Design the vessel of a 0.6 mL amber sample tube, 20 million a year. Depths are below the rim, radii from the tube's axis.

- It hangs by its rim in 8.1 mm rotor holes and 7.75 mm box holes, with 30 mm free below the seat.
- The cap's plug has a 6.35 mm waist at 1.5 mm depth, a 6.62 mm sealing lip at 2.45 mm, and ends at 2.8 mm.
- The cap's barb, 1.8 mm wide, reaches in to radius 4.75 mm and holds upward at 0.9 mm depth. Its hook starts at radius 5.4 mm, ends 1.5 mm deep and must clear the rack.
- Opposite, a hinge strip 2.8 × 0.3 mm, centred 0.6 mm deep, runs unbroken into the cap at radius 8.5 mm when flat.

Hold 0.55 mL below the plug. Spinning puts 353 N on the seat. Expect −80 °C, a 121 °C autoclave, ethanol and bleach.

An unbroken hinge means vessel and cap share one shot, so I injection-mould in medical polypropylene, which folds repeatedly and survives 121 °C. At −80 °C it is brittle, so the hinge must not be worked while frozen.

The box hole sets the barrel at 7.7 mm. A nominal 0.6 mm wall leaves 12.8 mm² at the shoulder, so 353 N gives 28 MPa, below the yield of about 33. It holds 0.62 mL under the plug. A cone from 15 mm height gathers the last drop in a 1.3 mm radius.

The mouth flares to 7.36 mm to guide the plug. A 6.42 mm bead clicks behind the lip, which seals in a 6.50 mm bore.

The flange is 9.9 mm across, so the barb catches 0.2 mm under it. Its ledge is 0.8 mm thick, 0.1 mm short of the barb. At 1.6 mm overall, the flange keeps the hook 0.1 mm off the rack. The flat below the ledge leaves the seat ring unbroken.

The strap thins from 0.8 mm to the web over two gussets. Barrel and bore have 0.5° of draft.

CAD program (FreeCAD, mm):

```python
"""Tube, with its origin at the outside of the tip and its rim up at RIM_Z.

The hinge web is drawn folded, as with the cap shut; folded = False draws it flat, as moulded.
"""

import math

import FreeCAD as App
import Part
from FreeCAD import Vector

RIM_Z = 30.53
BARREL_D, DRAFT = 7.7, 0.5
SHOULDER_Z, TIP_R = 15, 1.9
FLANGE_D, FLANGE_T = 9.9, 1.6
EDGE_R, BLEND_R = 0.4, 0.2
WALL, DEPTH = 0.6, 29.6
LEDGE_T, LEDGE_L = 0.8, 0.5  # catch for the hook
MOUTH_D, BEAD_D, BORE_D = 7.36, 6.42, BARREL_D - 2 * WALL
BEAD_DEPTH, LIP_DEPTH = 1.5, 2.45
CAP_L = 14.47
STRAP_W, WEB_T, LOOP_D = 2.8, 0.3, 1.5
STRAP_T, GUSSET_T = 0.8, 0.5
OPEN_PITCH = 17  # tube axis to plug axis as moulded
FLANGE_R, NECK_Z = FLANGE_D / 2, RIM_Z - FLANGE_T
CAP_END = CAP_L / 2
FOLD_R = (LOOP_D - WEB_T) / 2  # to the middle of the web, which keeps its length
LOOP_X = -(OPEN_PITCH - math.pi * FOLD_R) / 2
WEB_Z = RIM_Z - FOLD_R


def tan(angle):
    return math.tan(math.radians(angle))


def polar(centre, radius, angle):
    """Point in the XZ plane at an angle in radians from +x."""
    return centre + Vector(math.cos(angle), 0, math.sin(angle)) * radius


def revolved(edges):
    face = Part.Face(Part.Wire(edges))
    return face.revolve(Vector(0, 0, 0), Vector(0, 0, 1), 360)


def plate(points, width, y=0):
    """Polygon of (x, z) points, extruded to a width centred on y."""
    corners = [Vector(px, y - width / 2, pz) for px, pz in points]
    face = Part.Face(Part.makePolygon(corners + corners[:1]))
    return face.extrude(Vector(0, width, 0))


def wall_line(top, tip_r, floor_z):
    """From top down the drafted barrel and the cone, and round the tip to the axis."""
    shoulder = Vector(top.x - (top.z - SHOULDER_Z) * tan(DRAFT), 0, SHOULDER_Z)
    centre = Vector(0, 0, floor_z + tip_r)
    reach = shoulder - centre
    touch = math.atan2(reach.z, reach.x) - math.acos(tip_r / reach.Length)
    foot = polar(centre, tip_r, touch)
    middle = polar(centre, tip_r, (touch - math.pi / 2) / 2)
    tip = Part.Arc(foot, middle, Vector(0, 0, floor_z)).toShape()
    return Part.makePolygon([top, shoulder, foot]).Edges + [tip]


def tube_inside():
    # 0.62 mL lie under the plug
    mouth = Vector(MOUTH_D / 2, 0, RIM_Z)
    crest = Vector(BEAD_D / 2, 0, RIM_Z - BEAD_DEPTH)
    seat = Vector(BORE_D / 2, 0, RIM_Z - LIP_DEPTH)
    # the mouth's arc is upright at the crest
    flare = mouth.x - crest.x
    mouth_r = (flare**2 + BEAD_DEPTH**2) / (2 * flare)
    centre = crest + Vector(mouth_r, 0, 0)
    middle = polar(centre, mouth_r, math.pi - math.asin(BEAD_DEPTH / mouth_r) / 2)
    edges = Part.makePolygon([Vector(0, 0, RIM_Z - DEPTH), Vector(0, 0, RIM_Z), mouth]).Edges
    edges.append(Part.Arc(mouth, middle, crest).toShape())
    edges.append(Part.makeLine(crest, seat))
    edges += wall_line(seat, TIP_R - WALL, RIM_Z - DEPTH)
    return revolved(edges)


def half_web(side, folded):
    """The web from the tube's strap (side -1) or from the cap (side 1) to its middle."""
    end_x = LOOP_X if folded else -OPEN_PITCH / 2
    web = Part.makeBox(
        EDGE_R - CAP_END - end_x, STRAP_W, WEB_T,
        Vector(end_x, -STRAP_W / 2, RIM_Z + side * FOLD_R - WEB_T / 2),
    )
    if folded:
        base, axis = Vector(LOOP_X, -STRAP_W / 2, RIM_Z), Vector(0, 1, 0)
        loop = Part.makeCylinder(LOOP_D / 2, STRAP_W, base, axis)
        loop = loop.cut(Part.makeCylinder(LOOP_D / 2 - WEB_T, STRAP_W, base, axis))
        corner = base - Vector(LOOP_D, 0, 0 if side > 0 else LOOP_D)
        quarter = Part.makeBox(LOOP_D, STRAP_W, LOOP_D, corner)
        web = web.fuse(loop.common(quarter))
    return web


folded = True

barrel_r, ledge_z = BARREL_D / 2, RIM_Z - LEDGE_T
web_end = [(-CAP_END, WEB_Z - WEB_T / 2), (-CAP_END, WEB_Z + WEB_T / 2)]

# flange, barrel, cone and tip
seat_edge = Vector(FLANGE_R - (WEB_Z - NECK_Z) * tan(DRAFT), 0, NECK_Z)
neck = Vector(barrel_r, 0, NECK_Z)
outline = Part.makePolygon([
    Vector(0, 0, 0),
    Vector(0, 0, RIM_Z),
    Vector(FLANGE_R, 0, RIM_Z),
    Vector(FLANGE_R, 0, WEB_Z),
    seat_edge,
    neck,
]).Edges
tube = revolved(outline + wall_line(neck, TIP_R, 0))
for z, radius in ((RIM_Z, EDGE_R), (NECK_Z, BLEND_R)):
    tube = tube.makeFillet(radius, [e for e in tube.Edges if abs(e.CenterOfMass.z - z) < 1e-4])

# flat under the flange's edge, which leaves the ledge
corner = (FLANGE_R - LEDGE_L, ledge_z)
flat = plate([corner, (corner[0] - FLANGE_T * tan(DRAFT), ledge_z - FLANGE_T), (CAP_END, ledge_z)], 2 * FLANGE_R)
corner_mid = Vector(corner[0], 0, corner[1])
flat = flat.makeFillet(BLEND_R, [e for e in flat.Edges if (e.CenterOfMass - corner_mid).Length < 1e-4])
tube = tube.cut(flat)

# strap, which thins toward the web
strap = plate(
    web_end + [
        (STRAP_T - CAP_END, RIM_Z),
        (-barrel_r, RIM_Z),
        (-barrel_r, RIM_Z - STRAP_T),
        (-FLANGE_R, RIM_Z - STRAP_T),
    ],
    STRAP_W,
)

# a gusset under each edge of the strap
gussets = [
    plate(web_end + [(-barrel_r, WEB_Z), (-barrel_r, NECK_Z)], GUSSET_T, side * (STRAP_W - GUSSET_T) / 2)
    for side in (1, -1)
]

tube = tube.multiFuse([strap] + gussets + [half_web(-1, folded)]).removeSplitter()
tube = tube.cut(tube_inside())

result = tube.removeSplitter()
Part.show(result)
```
